Job: the airtight wall between clean cabinet air behind and dusty room air in front, in a cabinet air conditioner. It carries only its own weight, a foam liner and a few leads. Positions in mm: x from the centre, z from the unit's bottom, depth forward from the wall's rear face.

- Frame: two lips, x ±210 to ±228, up to z 1077; screws at x ±219, z 420 to 1020 by 200. Two rails share these screws in front.
- Sealing tape: z 400–415 on the drain pan and z 1057–1072 on the roof.
- Evaporator pipes, already fitted when the wall goes on from the front: x 202, 9.5 diameter at z 446 and 4.8 at z 459. Both come forward, then turn down. The larger does so at depth 25, in a 19.5 sleeve.
- Two leads pass through 14 mm grommets at x −163 and −138, z 432.
- Three leads are clipped under the lower edge at x −170, −104 and −82, depth 21.

2,000 a year.

Little load acts on this wall, so thin sheet will do: 0.91 mm galvanised steel, laser-cut and bent. Flat, a sheet of 456 × 685 mm would be floppy between the tapes. A fold at each end stiffens it, 12 mm deep at the top and 26 mm at the bottom. The lower fold also takes the screws of the three lead clips.

The pipes decide the main cut-out. They turn down in front of the wall, so a closed hole could not pass over them. A slot 14 mm wide runs from z 466 down through the lower fold and is open at the bottom; putty closes it above the pan's rim afterwards. In the fold it widens to 24 mm, which leaves about 2 mm on each side of the sleeved pipe.

The lower edge is at z 392, well below the tape on the pan, so the tape is backed over its full height, except for the 14 mm where the slot crosses it. There the putty must be pressed down onto the tape and the pan's rim to close the joint. The eight screw holes are 5 mm, to clear 4.2 mm screws.

The part in OpenSCAD (millimetres):

```openscad
// Partition. The wall between the two air loops; y = 0 on the chassis lips, z = 0 at its lower edge.

$fn = 96;

EPS = 0.01;
THIN = 0.91;
SHEET = 1.21;
BEND_R = 1.5;
// clearance across bends, and pilot, for ST4.2 screws and M4 studs
WIDE_HOLE = 5;
PILOT = 3.2;
WIDTH = 460;
HALF = WIDTH / 2;
NUT_M5_HEAD_T = 1;  // blind rivet nuts
CHASSIS_HALF = HALF - SHEET - NUT_M5_HEAD_T;
CHASSIS_H = 1077;
DUCT_DEPTH = 120;
LIP_SCREW_X = 219;
SILL_Z = 392;
PARTITION_FOLD = 12;
PARTITION_SILL = 26;
NOTCH_W = 14;
NOTCH_Z = 466;
DUCT_GROMMETS = [[-163, 432], [-138, 432]];
PARTITION_SCREW_ZS = [420, 620, 820, 1020];
DUCT_PIPE_X = 202;
RETURN_DEPTH = 145;
SILL_NOTCH_W = 24;
SILL_NOTCH_R = 3;
GROMMET_HOLE = 14;
CLIP_W = 10;
// under the edge of the partition's sill: probe, inside fan, pressure switch
SILL_CLIP_DEPTH = PARTITION_SILL - CLIP_W / 2;
SILL_CLIP_XS = [-170, -104, -82];

h = CHASSIS_H - SILL_Z;

// Cutter through the sheet that starts at z = 0 and goes up.
module cut_up(depth) {
    translate([0, 0, -EPS])
        linear_extrude(depth + 2 * EPS)
            children();
}

// Cutter from the wall's rear face (y = 0) forward, towards -y; drawn with x right and y up.
module cut_front(depth) {
    rotate([90, 0, 0])
        cut_up(depth)
            children();
}

// Space within the bends, open-ended towards -x.
module bent_outline(r, inset, reach) {
    centre = BEND_R + THIN;
    hull() {
        for (z = [centre, h - centre])
            translate([-centre, z])
                circle(r);
        translate([-reach, inset])
            square([1, h - 2 * inset]);
    }
}

// Section of the bent sheet: sill, wall and top fold.
module section() {
    difference() {
        bent_outline(BEND_R + THIN, 0, PARTITION_SILL);
        bent_outline(BEND_R, THIN, PARTITION_SILL + 1);
        // the top fold is shorter than the sill
        translate([-PARTITION_SILL - 1, h / 2])
            square([PARTITION_SILL + 1 - PARTITION_FOLD, h / 2 + 1]);
    }
}

difference() {
    rotate([90, 0, 90])
        linear_extrude(2 * CHASSIS_HALF, center = true)
            section();

    cut_front(PARTITION_SILL)
        translate([DUCT_PIPE_X, 0])
            square([NOTCH_W, 2 * (NOTCH_Z - SILL_Z)], center = true);

    // room for the return pipe's sleeve
    cut_up(THIN)
        translate([DUCT_PIPE_X, DUCT_DEPTH - RETURN_DEPTH])
            offset(r = SILL_NOTCH_R)
                square(SILL_NOTCH_W - 2 * SILL_NOTCH_R, center = true);

    cut_up(THIN)
        for (x = SILL_CLIP_XS)
            translate([x, -SILL_CLIP_DEPTH])
                circle(d = PILOT);

    cut_front(THIN)
        for (s = [-1, 1], z = PARTITION_SCREW_ZS)
            translate([s * LIP_SCREW_X, z - SILL_Z])
                circle(d = WIDE_HOLE);

    cut_front(THIN)
        for (p = DUCT_GROMMETS)
            translate([p[0], p[1] - SILL_Z])
                circle(d = GROMMET_HOLE);
}
```
